- A swinging carrying handle for a tall magazine of microplates; full, it weighs about 6 kg. 800 a year.
- Datum: the pivot axis, 35 mm below the magazine's top.
- Pivots: round standoffs of 7.1 mm diameter, one on each side wall. The walls' outer faces are 133.1 mm apart, and the standoffs stand 4 mm proud of them, with a washer and screw on the end.
- Raised, it must leave at least 20 mm for fingers above the magazine.
- Folded back, it lies level on a cross strap whose top edge is 7.5 mm below the axis and which reaches 50 mm back. The next magazine starts 68.3 mm behind the axis. Two bumpers, 2 mm thick, are stuck to the handle's back.
- Gloved hands, indoor air, frequent wiping.

Folded, the handle has 68.3 mm to the next magazine. I give it 64 mm of reach, so with its bumpers it still clears by 2.3 mm. Raised, its inside stands 61 mm above the pivots and 26 mm above the magazine, enough for gloved fingers.

A U of strip needs two bends and no joints, and 5052 folds without cracking. The strip is 15 mm wide and 3 mm thick. If a hand pulled 60 N at one point in the middle, with the corners giving no help, the bar would see 60 × 137 / 4 / (15 × 3² / 6) = 91 MPa, about half of yield.

The arms stand 0.5 mm off the walls, so they don't scrape, and the standoffs' 4 mm leaves another 0.5 mm under the washers. The holes are 7.5 mm and turn freely on the 7.1 mm pivots. The ends are rounded about the pivots, so no corner swings out. Half the strip's width is 7.5 mm, and it therefore lies level on the strap.

CAD program (FreeCAD, mm):

```python
"""Handle."""

import FreeCAD as App
import Part
from FreeCAD import Vector

standoff_d = {3: 4.2, 4: 7.1}  # flush-head clinch standoffs, and their holes
magazine_t = 2
foot_in_y = 64.25
wall_back = 0.3
wall_y = foot_in_y + wall_back + magazine_t
handle_w = 15
handle_t = 3
handle_reach = 64
handle_gap = 0.5


def block(end, reach, y, r):
    """A block from x = -reach to end, with its two upright back edges rounded."""
    box = Part.makeBox(end + reach, 2 * y, 2 * handle_w, Vector(-reach, -y, -handle_w))
    back = [e for e in box.Edges if abs(e.CenterOfMass.x + reach) < 1e-3 and abs(e.CenterOfMass.z) < 1e-3]
    return box.makeFillet(r, back)


def strap(end, reach, y, t):
    """A U of strip round the back of a magazine, open toward +x."""
    return block(end, reach, y, 2 * t).cut(block(end + t, reach - t, y - t, t))


def panel(start, r, y):
    """A plate across y, from x = start to a full round about the y axis."""
    a, b = Vector(start, -y, -r), Vector(0, -y, -r)
    c, d = Vector(0, -y, r), Vector(start, -y, r)
    edges = [
        Part.LineSegment(a, b).toShape(),
        Part.Arc(b, Vector(r, -y, 0), c).toShape(),
        Part.LineSegment(c, d).toShape(),
        Part.LineSegment(d, a).toShape(),
    ]
    return Part.Face(Part.Wire(edges)).extrude(Vector(0, 2 * y, 0))


y = wall_y + handle_gap + handle_t
# the strip starts oversize, and the panel trims it to its width and round ends
handle = strap(handle_w, handle_reach, y, handle_t)
handle = handle.common(panel(-2 * handle_reach, handle_w / 2, 2 * y))
handle = handle.cut(Part.makeCylinder((standoff_d[4] + 0.4) / 2, 2 * y, Vector(0, -y, 0), Vector(0, 1, 0)))

result = handle.removeSplitter()
Part.show(result)
```
